Flooded cover for the tail of a small underwater glider, 20 a year. It smooths the flow and carries no pressure, but gets knocked in handling. z runs aft from the hull joint; angles run anticlockwise seen from behind, with 90° at the top.

- Fits a flange 202 mm across, z = 0 to 16, with radial M5 threads at z = 8, every 60° from 0°. The hull ahead is 209.6 mm across.
- Clears two straps that reach 67 mm from the axis up to z = 204 and close to 22 mm by z = 230. A tow joint behind needs 30 mm radius free, and the cover must end by z = 250.
- An emergency weight, 70 mm wide and 86 mm long, sits at the bottom from z = 43 to 129 and must drop out freely.
- A 3 mm antenna lead comes along the top of the hull to a plug at z = 72.
- A hand must reach a switch plug 70 mm from the axis at 220°, ending at z = 78.
- Water must drain when it is lifted out.

The shape is a closed curve with several odd openings, and 20 a year do not pay for a mould. I print it in PA12, then seal and paint it.

The skin falls from 210 mm across at the joint to 104 mm at z = 245, with a 3 mm wall that follows the curve outside the straps. The rim is bored to 202.7 mm, which leaves 0.35 mm of play all round for printing. Flat seats for the screw heads leave 2.65 mm of wall beneath them.

The bottom window is 90 × 136 mm. It gives the weight 10 mm at each side, 9 mm ahead and 41 mm behind. A 6 mm slot, open at the rim and running to z = 82, lets the cover slide on over the connected antenna lead. An 80 × 44 mm hatch at 220° reaches the switch plug. Two 12 mm holes near the tail drain what the window does not, and the end opening is 92 mm across.

The part in build123d (millimetres):

```python
"""Tail fairing."""

from collections import namedtuple
from math import cos, radians, sin
from build123d import *

def polar(radius, angle, centre=(0, 0)):
    return (centre[0] + radius * cos(radians(angle)), centre[1] + radius * sin(radians(angle)))


Bore = namedtuple("Bore", "at along d depth through tap pitch thread reamed", defaults=(0, 0, 0, False))
COARSE = {2.5: 0.45, 3: 0.5, 4: 0.7, 5: 0.8, 6: 1, 8: 1.25}
CLEAR = {2: 2.2, 3: 3.4, 4: 4.5, 5: 5.5, 6: 6.6}
UP, DOWN = (0, 0, 1), (0, 0, -1)
LEAD_IN = 0.5


def tapped(spots, z, size, thread, along=DOWN, through=False, pitch=None):
    pitch = pitch or COARSE[size]
    return [Bore((*spot, z), along, round(size - pitch, 1), thread + (0 if through else 3 * pitch), through, size, pitch, thread) for spot in spots]


HULL_D = 209.55
HULL_AFT = 1250
FLANGE_R = 101
FLANGE = 16
REAR_CAP = 28
REAR_CLOCK = 30
REAR_PORTS = {name: polar(70, angle) for name, angle in (("array", 30), ("release", 220), ("antenna", 90), ("switch", 320))}
FAIRING_SCREW_Z = FLANGE / 2


def from_aft(spots):
    return [(-x, z) for x, z in spots]


def fairing_taps(clock):
    return [tapped([polar(FLANGE_R, a)], FAIRING_SCREW_Z, 5, 10.5, (*polar(-1, a), 0))[0] for a in range(clock + 30, clock + 390, 60)]


TAIL_END = 1495
TAIL_SKIN = [(TAIL_END, 52), (1445, 77), (1380, 95), (1310, 103), (HULL_AFT, 105)]
PRINT_PLAY = 0.35
SKIN, RIM_R, RIM_LENGTH, SCREW_SEAT_R = 3, FLANGE_R + PRINT_PLAY, 15, 104
TAIL_DRAINS = (1438, 1462)
DRAIN_D = 12
WEIGHT_WINDOW_Y, WEIGHT_WINDOW = 1352, (90, 136)
SWITCH_HATCH_Y = 1325
SWITCH_HATCH = (44, 80)
COAX_SLOT = 6


def seat(at, along, d, depth, lead=LEAD_IN):
    """A flat-bottomed round seat with its lead-in."""
    side = [(0, 0), (d / 2 + lead, 0)] + [(d / 2, lead)] * bool(lead) + [(d / 2, depth), (0, depth)]
    return Plane(at, z_dir=along) * Solid.revolve(Face(Wire.make_polygon([(x, 0, z) for x, z in side])), 360, Axis.Z)


def discs(rounds):
    with BuildSketch() as sketch:
        for spot, d in rounds:
            with Locations(spot):
                Circle(d / 2)
    return sketch.sketch


def fairing_section(skin, lip_r, lip):
    """The wall from the small end with its lip to the rim that sits on the cap's flange, at z = 0."""
    outer = [(r, abs(y - skin[-1][0])) for y, r in skin]
    length = outer[0][1]
    with BuildSketch(Plane.XZ) as section:
        with BuildLine():
            face = Spline(*outer)
            first, last = (lip + 5) / face.length, 1 - 2 * RIM_LENGTH / face.length
            places = [first + (last - first) * k / 24 for k in range(25)]
            inner = [face @ t + (face % t).rotate(Axis.Z, -90) * SKIN for t in places]
            for k in range(0, len(inner) - 1, 2):
                ThreePointArc(*inner[k:k + 3])
            Polyline(outer[0], (lip_r, length), (lip_r, length - lip), inner[0])
            Polyline(outer[-1], (RIM_R + 1, 0), (RIM_R, 1), (RIM_R, RIM_LENGTH), inner[-1])
        make_face()
    return section.sketch


def fairing_screw_cutters(clock):
    spots = [(Vector(hole.at), Vector(hole.along)) for hole in fairing_taps(clock)]
    return [seat(at + way, -way, CLEAR[5], 10, 0) for at, way in spots] + [seat(at - way * (SCREW_SEAT_R - FLANGE_R), -way, 10.5, 6, 0) for at, way in spots]


def hatch(z, toward, size):
    with BuildSketch(Plane((0, 0, z), x_dir=UP, z_dir=Vector(*toward))) as opening:
        SlotOverall(*size[::-1])
    return opening.sketch


with BuildPart() as tail:
    revolve(fairing_section(TAIL_SKIN, TAIL_SKIN[0][1] - 2 * SKIN, SKIN), Axis.Z)
    add(fairing_screw_cutters(REAR_CLOCK), mode=Mode.SUBTRACT)
    with BuildSketch(Plane.XZ):  # drains, and the drop weight's way out
        add(discs([((0, y - HULL_AFT), DRAIN_D) for y in TAIL_DRAINS]))
        with Locations((0, WEIGHT_WINDOW_Y - HULL_AFT)):
            RectangleRounded(*WEIGHT_WINDOW, 5)
    extrude(amount=HULL_D, mode=Mode.SUBTRACT)
    with BuildSketch(Plane.XZ):  # slot for the antenna lead
        SlotOverall(2 * (REAR_CAP + 54), COAX_SLOT, rotation=90)
    extrude(amount=-HULL_D, mode=Mode.SUBTRACT)
    extrude(hatch(SWITCH_HATCH_Y - HULL_AFT, *from_aft([REAR_PORTS["switch"]]), SWITCH_HATCH), HULL_D, mode=Mode.SUBTRACT)  # reach to the shorting plug

result = tail.part
```
